This is the lower end cover of an indoor robot: it hides castors and wiring and gives people a smooth surface to brush against. The datum is the floor at the middle of the robot, x toward the covered end.

- A scanner looks out from 143 mm upward; stay below that, and at least 20 mm off the floor.
- Castors sweep a radius of 61 mm about (230, ±145).
- An emergency stop sits on the centre line at 84 mm height. Its collar is 68 mm across and ends at x = 318; the button ends at 322 and must stand proud.
- Side panels lap over the cover, inward from an edge that runs from x = 218 at their foot, 33 mm high, to x = 225 at the cover's top. Their M5 screws pass through it at (202, ±218), 91 mm high, where frame tabs back it.

Expect light knocks and cleaning cloths. 240 a year, in a bright colour, without a costly mould.

At 240 a year an injection mould doesn't pay, so the skirt is thermoformed from coloured ABS, 3 mm thick, and trimmed on a router. That asks for an open shape with round edges, which also suits people's shins.

It wraps the whole end in one piece, from x = 178 round to the other side, and spans 28 to 143 mm in height. The 40 mm or more beyond the side panel's edge are hidden under it, so the trimmed ends don't show, except for their lowest 5 mm, which curl in below the panel's foot.

A flat wall would drum. The end is bowed at 1,200 mm radius, the corners are 65 mm, and the bottom edge curls in on a 20 mm radius, the top on 12 mm. The end face leans in 2° toward the floor, and at button height it lies level with the collar, so the button stands 4 mm proud.

The button's hole is 72 mm, which leaves 2 mm round the collar for forming error. The screw holes are 6.6 mm for M5, for the same reason.

CAD program (FreeCAD, mm):

```python
"""Skirt."""

import math
import FreeCAD as App
import Part
from FreeCAD import Vector

CLEAR = {3: 3.4, 4: 4.5, 5: 5.5, 6: 6.6, 8: 9}


def tan(angle):
    return math.tan(math.radians(angle))


BODY_X, BODY_Y, CORNER_R, END_R, SIDE_R, WALL = 320, 226, 65, 1200, 4000, 3
SKIRT_Z = 28
SLOT_LOW = 143
SKIRT_LEAN = 2
TAIL_X = 178
LIP_R = 12
LIP_CUT = 4.5
HEM_R = 20
HEM_CUT = 6
PANEL_SCREW_X, PANEL_SCREW_Z = 202, (91, 197)
STOP_Z = 84
STOP_D = 68
UP = Vector(0, 0, 1)
EAST = Vector(1, 0, 0)


def block(x0, x1, y0, y1, z0, z1):
    return Part.makeBox(x1 - x0, y1 - y0, z1 - z0, Vector(x0, y0, z0))


def arc(centre, radius, start, size):
    return Part.makeCircle(radius, centre, UP, start, start + size)


def plan(length, inset=0):
    """The body seen from above: crowned sides, bowed ends and round corners."""
    side_centre, end_centre = Vector(0, BODY_Y - SIDE_R, 0), Vector(length - END_R, 0, 0)
    line, far, near = end_centre - side_centre, SIDE_R - CORNER_R, END_R - CORNER_R
    opening = math.degrees(math.acos((far ** 2 + line.Length ** 2 - near ** 2) / (2 * far * line.Length)))
    corner = side_centre + App.Rotation(UP, -opening).multVec(line) * (far / line.Length)
    crown, bow = math.degrees(math.asin(corner.x / far)), math.degrees(math.asin(corner.y / near))
    edges = []
    for turn, k in ((0, 1), (180, -1)):
        edges += [
            arc(Vector(k * corner.x, -k * corner.y, 0), CORNER_R - inset, turn - 90 + crown, 90 - crown - bow),
            arc(end_centre * k, END_R - inset, turn - bow, 2 * bow),
            arc(corner * k, CORNER_R - inset, turn + bow, 90 - crown - bow),
            arc(side_centre * k, SIDE_R - inset, turn + 90 - crown, 2 * crown),
        ]
    return Part.Wire(edges)


def leaning(z0, z1, upright_z, lean, inset, low_r, high_r):
    """The body between two heights, with round edges; its ends lean in by lean above upright_z."""
    low, high = z0 + inset, z1 - inset
    body = Part.makeLoft(
        [plan(BODY_X - (z - upright_z) * tan(lean), inset).translated(Vector(0, 0, z)) for z in (low, high)],
        True, True)
    for z, r in ((low, low_r), (high, high_r)):
        rim = [e for e in body.Edges if abs(e.CenterOfMass.z - z) < 0.001]
        body = body.makeFillet(r - inset, rim)
    return body


def skirt_form(inset):
    return leaning(SKIRT_Z - HEM_CUT, SLOT_LOW + LIP_CUT, SLOT_LOW, -SKIRT_LEAN, inset, HEM_R, LIP_R)


def end_cover(form, x, z0, z1):
    """A thermoformed wall, trimmed to its share of the +x end."""
    wall = form(0).cut(form(WALL))
    return wall.common(block(x, 2 * BODY_X, -2 * BODY_Y, 2 * BODY_Y, z0, z1))


def tail_holes(z, d, depth):
    """Where the two side panels' screws pass the +x end."""
    angle = math.asin(PANEL_SCREW_X / SIDE_R)
    drills = []
    for side in (1, -1):
        out = Vector(math.sin(angle), side * math.cos(angle), 0)
        start = Vector(0, side * (BODY_Y - SIDE_R), z) + out * (SIDE_R - depth)
        drills.append(Part.makeCylinder(d / 2, 2 * depth, start, out))
    return drills


skirt = end_cover(skirt_form, TAIL_X, SKIRT_Z, SLOT_LOW)
for drill in tail_holes(PANEL_SCREW_Z[0], CLEAR[6], 10):
    skirt = skirt.cut(drill)
skirt = skirt.cut(Part.makeCylinder((STOP_D + 4) / 2, 40, Vector(BODY_X - 40, 0, STOP_Z), EAST))

result = skirt
Part.show(result)
```
